- Connects a lifting handle to the roof of a small tracked carrier.
- Datum: the stem's foot, on a flat 4 mm steel roof. A 6 mm vent hole in the roof lies at this point.
- The grip is a 42 mm round tube, 138 mm long, running fore and aft. Its axis is 117 mm above the roof and 60 mm outboard of the foot, clear of a control box above.
- Load: 800 N upward, anywhere along the grip.
- Outdoors, in rain and mud.
- Quantity: 50 a year.

The straight line from foot to grip leans 27 degrees, so a single straight tube does the job without a bend.

The worst pull is at the grip's end. It bends the stem with 800 x 60 mm = 48 N m sideways and 800 x 69 mm = 55 N m lengthwise, together 73 N m. Tube of 34 x 2.5 mm has a section modulus of 1,816 mm³, so the stress is 40 MPa and plain S235 is ample. The thin roof is the weaker partner, and a 34 mm foot spreads the load round a longer weld than a slim bar would.

The tube is sawn with a mitre at the foot, so it sits flat on the roof. Its top is coped to the 42 mm grip and touches it 110 mm up the stem. The open bore lies over the roof's vent hole, so the closed tube can breathe while it is welded and coated.

The model, in build123d:

```python
"""Handle stem.

The origin is the middle of the foot, on the roof. z runs up the tube, 27 degrees off the vertical; x points outboard and down, and y along the grip.
"""

from build123d import *

PIPE_D = 42
STEM_L = 131
STEM_LEAN = 27
STEM_D = 34
STEM_WALL = 2.5
STEM_SETBACK = 13
DOWN = (Align.CENTER, Align.CENTER, Align.MAX)

with BuildPart() as stem:
    with Locations((0, 0, STEM_L - STEM_SETBACK)):
        Cylinder(STEM_D / 2, STEM_L, align=DOWN)
        Cylinder(STEM_D / 2 - STEM_WALL, STEM_L, align=DOWN, mode=Mode.SUBTRACT)
    split(bisect_by=Plane.XY.rotated((0, -STEM_LEAN, 0)))
    with Locations((0, 0, STEM_L)):
        Cylinder(PIPE_D / 2, 2 * STEM_D, rotation=(90, 0, 0), mode=Mode.SUBTRACT)

result = stem.part
```
